- This plate carries a toy robot's two eye lamps and holds its visor in place from behind.
- Datum: the head's centre on its seam. x is sideways, z up, and depth is forward.
- Visor: its inside is a ball of radius 22.1, centred 0.45 behind the seam. Its ends lie at depth 11.8. The opening spans x ±19.3 and z -1.2 to -10.3.
- Lamps: 3 mm, at x ±9, z -5.2, facing forward. Each is 5.2 long with a collar 3.8 across and 1 thick at its rear.
- Front shell: two bosses end at depth 12.5, at x ±7, z 5.5, with pilots for 2.2 mm screws.
- Rear shell: two posts, 2.8 across, end at depth 10.9, at x ±17.2, z -3.
- A child may press the visor with 20 N.
- It is seen through the smoked visor. 100,000 a year.

The plate has to locate the lamps, back the visor and look like a face behind it. One ABS moulding, parted at its flat back, does all three.

It is 1.5 thick and lies between depths 11 and 12.5, against the two bosses. Its ends are cut to the visor's own radius of 22.1, so they bear on the visor's inside. When a child presses there, the plate moves back 0.1 and meets the rear posts, so the two screws do not carry the push alone.

Each lamp enters a 3.1 hole from behind until its collar meets the plate, and is glued there. A cup round it rises 4.4 from the plate's back, just above the lamp's tip at 4.2, and flares open to spread the light. The cups keep about 0.9 from the visor. Small ribs beside the eyes and a nose bridge give the face relief.

The part in build123d (millimetres):

```python
"""Eye plate, drawn lying on its back. The origin is the head's centre on its seam; X is the brief's x, Y its z (up) and Z its depth (forward)."""

import math
from collections import namedtuple
from build123d import *

DRAFT = 1.2
Screw = namedtuple("Screw", "d length head pilot boss")
SMALL = Screw(2.2, 6.5, 4.2, 1.75, 4.6)
SLIP = 0.1
LAMP_BORE = 3 + SLIP  # for a 3 mm LED
EYE_U, EYE_V, EYE_PLATE_H = 9, -5.2, 11
VISOR_R = (22.1, 23.35, 24.6)
EYE_SCREWS = [(-7, 5.5), (7, 5.5)]


def lean(angle):
    return math.tan(math.radians(angle))


def box(u0, u1, v0, v1, r=0):
    return [(u0, v0, r), (u1, v0, r), (u1, v1, r), (u0, v1, r)]


def outline(points, h=0, by=0):
    """A closed wire at height h through corners (u, v) or (u, v, radius), with its sides moved inward by `by`."""
    corners = [Vector(p[0], p[1], h) for p in points]
    turn = math.copysign(1, sum(a.cross(b).Z for a, b in zip(corners, corners[1:] + corners[:1])))
    ends, edges = [], []
    for k, corner in enumerate(corners):
        a, b = (corner - corners[k - 1]).normalized(), (corners[(k + 1) % len(corners)] - corner).normalized()
        corner += Vector(-a.Y - b.Y, a.X + b.X) * (turn * by / (1 + a.dot(b)))
        if len(points[k]) < 3 or not points[k][2]:
            ends.append([corner])
            continue
        r, half = max(points[k][2] - by * math.copysign(1, turn * a.cross(b).Z), 0.15), math.acos(a.dot(b)) / 2
        reach = r * math.tan(half)
        ends.append([corner - a * reach, corner + (b - a).normalized() * (r / math.cos(half) - r), corner + b * reach])
    for this, following in zip(ends, ends[1:] + ends[:1]):
        if len(this) == 3:
            edges.append(Edge.make_three_point_arc(*this))
        edges.append(Edge.make_line(this[-1], following[0]))
    return Wire(edges)


def pad(points, low, high, draft=DRAFT, at=0, by=0, bevel=0, edge=0):
    """A drafted block with that outline at height `at`; its top edge may be bevelled or rounded."""
    levels = [(low, 0), (high - bevel, 0), (high, bevel)] if bevel else [(low, 0), (high, 0)]
    block = Solid.make_loft([outline(points, h, by + extra + (h - at) * lean(draft)) for h, extra in levels], ruled=True)
    return block.fillet(edge, block.edges().group_by(Axis.Z)[-1]) if edge else block


def turned(profile, at=Plane.XY):
    """A solid of revolution about the Z of `at`, from corners (radius, height) or (radius, height, edge radius)."""
    return at * Solid.revolve(Face(Plane.XZ * outline(profile)), 360, Axis.Z)


def above(shape, h=0):
    return shape.split(Plane.XY.offset(h))


def dome(r, low=0):
    """A ball's upper part; its centre lies 0.45 under Z = 0, the head's seam, as the visor's does."""
    return above(Solid.make_sphere(r, Plane((0, 0, -0.45), x_dir=(0, 1, 0), z_dir=(0, 0, 1))).rotate(Axis((0, 0, -0.45), (1, 0, 0)), -90), low)


eyes = [(s * EYE_U, EYE_V) for s in (1, -1)]
with BuildPart() as plate:
    with BuildSketch(Plane.XY.offset(EYE_PLATE_H)):
        Polygon((-9, -10.4), (9, -10.4), (19, -6), (19, 0), (10, 9), (-10, 9), (-19, 0), (-19, -6), align=None)
    extrude(amount=1.5)
    add([pad(box(s * 14.4, s * 16.6, v - 0.5, v + 0.5), EYE_PLATE_H + 1, EYE_PLATE_H + 3, 3, EYE_PLATE_H + 2) for s in (1, -1) for v in (-2, -4.2, -6.4)])  # ribs beside the eyes
    add(dome(VISOR_R[0]), mode=Mode.INTERSECT)  # its ends bear on the visor
    add([turned([(0, 1), (4.8, 1), (3.9, 4.4, 0.5), (2.6, 4.4), (1.5, 2.2), (0, 2.2)], Plane((*at, EYE_PLATE_H))) for at in eyes])
    add(pad([(-1, -1.5), (-2.4, -9), (2.4, -9), (1, -1.5)], EYE_PLATE_H + 1, EYE_PLATE_H + 3.6, 5, EYE_PLATE_H + 2))  # bridge of the nose
    with Locations(*[(*at, EYE_PLATE_H) for at in eyes]):
        Hole(LAMP_BORE / 2)
    with Locations(*[(*at, EYE_PLATE_H) for at in EYE_SCREWS]):
        Hole((SMALL.d + 0.2) / 2)

result = plate.part
```
